- What it does: seals the cover of a food container against the flat rim of its steel body, and comes out by hand for washing.
- Datum: the floor of the cover's groove, z up. The groove follows a rounded rectangle with corner centres at x ±79.5, y ±47 mm.
- Groove: between corner radii 37.6 and 44.0. The outer wall is 5.0 deep, but only 2.8 along the straight sides.
- Body's land: at z -5.0, from radius 38.2 to 44.4, with 1.5 mm bends at both edges.
- The gap can open by a further 1.3 mm at the corners, through load, tolerances, creep and cold.
- Push on the cover: no more than 120 N over the whole loop, since thumbs close it.
- Salty, sour food on the inner side; -20 to 70 °C.
- Quantity: 100,000 a year.

Only 120 N is allowed around some 760 mm, or 0.16 N/mm. A solid silicone strip filling the groove, squeezed by a quarter, would push with about 4 N/mm, so the sealing has to come from bending. One lip leans outward at 46 degrees, tapering from about 2 mm at its root to 0.9 mm at its rounded tip.

Free, the ring is 7.2 mm high in a 5.0 mm gap. That gives 2.2 mm of squeeze and still leaves 0.9 mm when the gap opens by 1.3. The back is 2.4 mm high, which keeps it inside the shallow part of the groove and leaves 2.6 mm below it for the folded lip.

The back is 0.2 mm wider than the groove, and a small rib on each side stands out 0.3 mm more, so it holds without glue and still peels out. It is food-grade silicone of 50 Shore A, hot-pressed and post-cured, with no closed hollow: the shallow flute along its back lies open once the ring is out.

The part in FreeCAD (millimetres):

```python
"""Gasket."""

import math

import FreeCAD as App
import Part
from FreeCAD import Vector

CORNER_X, CORNER_Y = 79.5, 47
WALL_R = 36.3
EDGE = 0.4
GROOVE_IN_R, GROOVE_OUT_R = 37.6, 44
BACK_H, BACK_FIT, GRIP_D, GRIP = 2.4, 0.1, 1.2, 0.3  # the back is wider than its groove, and a rib stands out on each side
LIP_Z, LIP_L, LIP_ANGLE, LIP_ROOT, LIP_TIP = -2.9, 6.4, 46, 2.3, 0.9
FLUTE_D = 0.8  # along the middle of the back
BLEND = 0.8


def outline(arcs):
    """The closed wire of these three-point arcs, with a straight line into each."""
    edges = []
    for i, (start, middle, end) in enumerate(arcs):
        edges.append(Part.LineSegment(arcs[i - 1][2], start).toShape())
        edges.append(Part.Arc(start, middle, end).toShape())
    return Part.Wire(edges)


def rounded(before, corner, after, radius):
    """The three points of the arc that rounds a corner."""
    back = (before - corner).normalize()
    ahead = (after - corner).normalize()
    half = back.getAngle(ahead) / 2
    setback = radius / math.tan(half)
    inward = (back + ahead).normalize()
    return (
        corner + back * setback,
        corner + inward * (radius / math.sin(half) - radius),
        corner + ahead * setback,
    )


def plan(radius):
    """The outline in plan that has this corner radius."""
    arcs = []
    for x, y, start in (
        (CORNER_X, CORNER_Y, 90),
        (CORNER_X, -CORNER_Y, 0),
        (-CORNER_X, -CORNER_Y, -90),
        (-CORNER_X, CORNER_Y, 180),
    ):
        angles = [math.radians(start - turn) for turn in (0, 45, 90)]
        arcs.append([Vector(x + radius * math.cos(a), y + radius * math.sin(a), 0) for a in angles])
    return outline(arcs)


def gasket_section():
    """In radius and height, with z = 0 on the groove's floor."""

    def point(r, z):
        return Vector(-CORNER_X, CORNER_Y + r, z)

    inner, outer = GROOVE_IN_R - BACK_FIT, GROOVE_OUT_R + BACK_FIT
    sin, cos = math.sin(math.radians(LIP_ANGLE)), math.cos(math.radians(LIP_ANGLE))
    heel = (inner + LIP_L * sin, LIP_Z - LIP_L * cos)
    toe = (heel[0] + LIP_TIP * cos, heel[1] + LIP_TIP * sin)

    corners = [
        point(inner, 0),
        point(inner, LIP_Z),
        point(*heel),
        point(*toe),
        point(inner + LIP_ROOT, -BACK_H),
        point(outer, -BACK_H),
        point(outer, 0),
    ]
    radii = [EDGE, BLEND, EDGE, EDGE, EDGE, EDGE, EDGE]
    count = len(corners)
    rounds = [
        rounded(corners[i - 1], corners[i], corners[(i + 1) % count], radii[i])
        for i in range(count)
    ]

    middle = (inner + outer) / 2
    flute = (
        point(middle + FLUTE_D / 2, 0),
        point(middle, -FLUTE_D / 2),
        point(middle - FLUTE_D / 2, 0),
    )
    grip_z = -BACK_H / 2
    half_grip = math.sqrt((GRIP_D / 2) ** 2 - (GRIP_D / 2 - GRIP) ** 2)
    inner_grip = (
        point(inner, grip_z + half_grip),
        point(inner - GRIP, grip_z),
        point(inner, grip_z - half_grip),
    )
    outer_grip = (
        point(outer, grip_z - half_grip),
        point(outer + GRIP, grip_z),
        point(outer, grip_z + half_grip),
    )
    return outline([rounds[0], inner_grip] + rounds[1:6] + [outer_grip, rounds[6], flute])


section = gasket_section()

result = plan(WALL_R).makePipeShell([section], True, False).removeSplitter()
Part.show(result)
```
